This plate is the floor of a six-arm drone's hub; measure from its centre, with x along one arm. Six 18 mm square tubes lie on it every 60° from x, each held by M3 at radii 98 and 158, and a circuit board stands on M3 at (±22.5, ±22.5); all of these, and a second plate, are lowered on from above and tightened from above. About 4 kg hangs below on M3 screws at (-104, ±15), (-4, ±42), (0, ±119), (91, ±16) and (115, ±16), and a hard landing pulls 1,150 N outward along each arm at 60, 120, 240 and 300°. Six speed controllers, 46 x 22 mm, lie between the arms at radius 138 and must lose their heat to the arms, 10 x 21 mm battery sockets pass at radius 49 on 120 and 240°, and leads rise at (-30, 2), (-14, -4) and (-6, -27). Forty are needed a year.

Everything is dropped on from above, so the fasteners must stand up by themselves. I laser-cut the plate from 1.5 mm 6061-T6 and give it sixteen 3 mm holes for clinched studs, twelve for the arms and four for the board. An M3 clinched stud needs about 5.6 mm from its centre to the plate's edge, or the edge bulges and the stud holds less. For the outer six, at radius 158, ends at radius 163 would leave only 5 mm, so I put the plate's six ends at 164, which gives 6 mm. I make these ends 26.5 mm wide: at 30 mm they would push the rim between them 0.9 mm outward from under the controllers.

The outline is six spokes and a rim. A spoke is 19 mm wide, just over the tube's width. At a stud hole 16 x 1.5 = 24 mm² is left, so the landing's 1,150 N gives 48 MPa. The rim is 22 mm wide, so a controller lies on it over its full width and the metal carries heat sideways into the arms.

Some hanging screws fall in the windows between the spokes. There I add 10 mm wide bars at x = -104, 91 and 115, and lugs at y = ±119. Two 12 x 24 mm openings pass the battery sockets; the landing's pull at 120 and 240° must go round them, still to be tested. Two more let the leads up. The plate is anodised.

The part in CadQuery (millimetres):

```python
"""Lower hub plate."""

import math
import cadquery as cq

ARMS = (0, 60, 120, 180, 240, 300)  # rotors 1 to 6; the odd ones turn anticlockwise
BAYS = tuple(a + 30 for a in ARMS)  # the gaps between the arms
m3 = 3
m3_close = 3.2
root_bolts = (98, 158)
hub_t = 1.5
hub_tip, hub_tip_w, hub_spoke_w, hub_window_from, hub_window_r = 164, 26.5, 19, 60, 5  # the tip lies 6 from the outer studs, which need 5.6
lower_rim_w = 22
hub_edge = hub_tip * math.cos(math.radians(30)) + hub_tip_w / 4  # in the bays
hub_lightening_d = 18
hub_lug_r = 5
board_screws = [(x, y) for x in (-22.5, 22.5) for y in (-22.5, 22.5)]  # 45 mm stack pattern
INLETS = (120, 240)
inlet_r = 49
inlet_opening = (12, 24)  # passes an XT90 socket
cutter_jack = (-6, -27)
lower_openings = [((-24.5, 0), 30, 19), (cutter_jack, 14, 12)]
tray_posts = [(x, s * y) for x, y in ((-104, 15), (-4, 42), (0, 119)) for s in (-1, 1)]
cord_d = 1
spool_x = 112
cheek_y = 13
cheek_t = 6
cheek_screws = (-21, 3)
cheek_holes = [(spool_x + x, s * (cheek_y + cheek_t / 2)) for s in (-1, 1) for x in cheek_screws]
sheave_root_d = 11
sheave_x = (sheave_root_d + cord_d) / 2


def polar(r, angle, side=0):
    """The point r along the ray at this angle, and side to the left of it."""
    c, s = math.cos(math.radians(angle)), math.sin(math.radians(angle))
    return r * c - side * s, r * s + side * c


def rounded_polygon(points, radius):
    return cq.Workplane("XY").polyline(points).close().extrude(hub_t).edges("|Z").fillet(radius)


def rounded_rect(at, length, width, radius):
    return cq.Workplane("XY").center(*at).rect(length, width).extrude(hub_t).edges("|Z").fillet(radius)


hub_holes = [polar(r, a) for a in ARMS for r in root_bolts]
hub_studs = hub_holes + board_screws


def hub_outline(rim_w):
    """Six spokes and a rim."""
    near, reach = hub_window_from, hub_edge - rim_w
    wide = lambda r: r * math.tan(math.radians(30)) - hub_spoke_w / 2 / math.cos(math.radians(30))
    outline = rounded_polygon([polar(hub_tip, a, s * hub_tip_w / 2) for a in ARMS for s in (-1, 1)], 6)
    for a in BAYS:
        corners = [(near, -wide(near)), (reach, -wide(reach)), (reach, wide(reach)), (near, wide(near))]
        outline = outline.cut(rounded_polygon([polar(r, a, side) for r, side in corners], hub_window_r))
    return outline


plate = hub_outline(lower_rim_w)
for x, y in [tray_posts[1], *cheek_holes[2:]]:
    plate = plate.union(
        cq.Workplane("XY").center(x, 0).slot2D(2 * y + 2 * hub_lug_r, 2 * hub_lug_r, 90).extrude(hub_t)
    )
plate = plate.union(
    cq.Workplane("XY")
    .pushPoints([(x, y + math.copysign(hub_lug_r, y)) for x, y in tray_posts[-2:]])
    .slot2D(4 * hub_lug_r, 2 * hub_lug_r, 90)
    .extrude(hub_t)
)

for at, length, width in lower_openings:
    plate = plate.cut(rounded_rect(at, length, width, 4))
for a in INLETS:
    plate = plate.cut(rounded_rect((inlet_r, 0), *inlet_opening, 4).rotate((0, 0, 0), (0, 0, 1), a))

result = (
    plate.faces(">Z")
    .workplane(origin=(0, 0, 0))
    .pushPoints([polar(46, a) for a in (0, 30, 150, 210, 330)] + [(sheave_x, 0)])
    .hole(hub_lightening_d)
    .faces(">Z")
    .workplane(origin=(0, 0, 0))
    .pushPoints(tray_posts + cheek_holes)
    .hole(m3_close)
    .faces(">Z")
    .workplane(origin=(0, 0, 0))
    .pushPoints(hub_studs)
    .hole(m3)
)
```
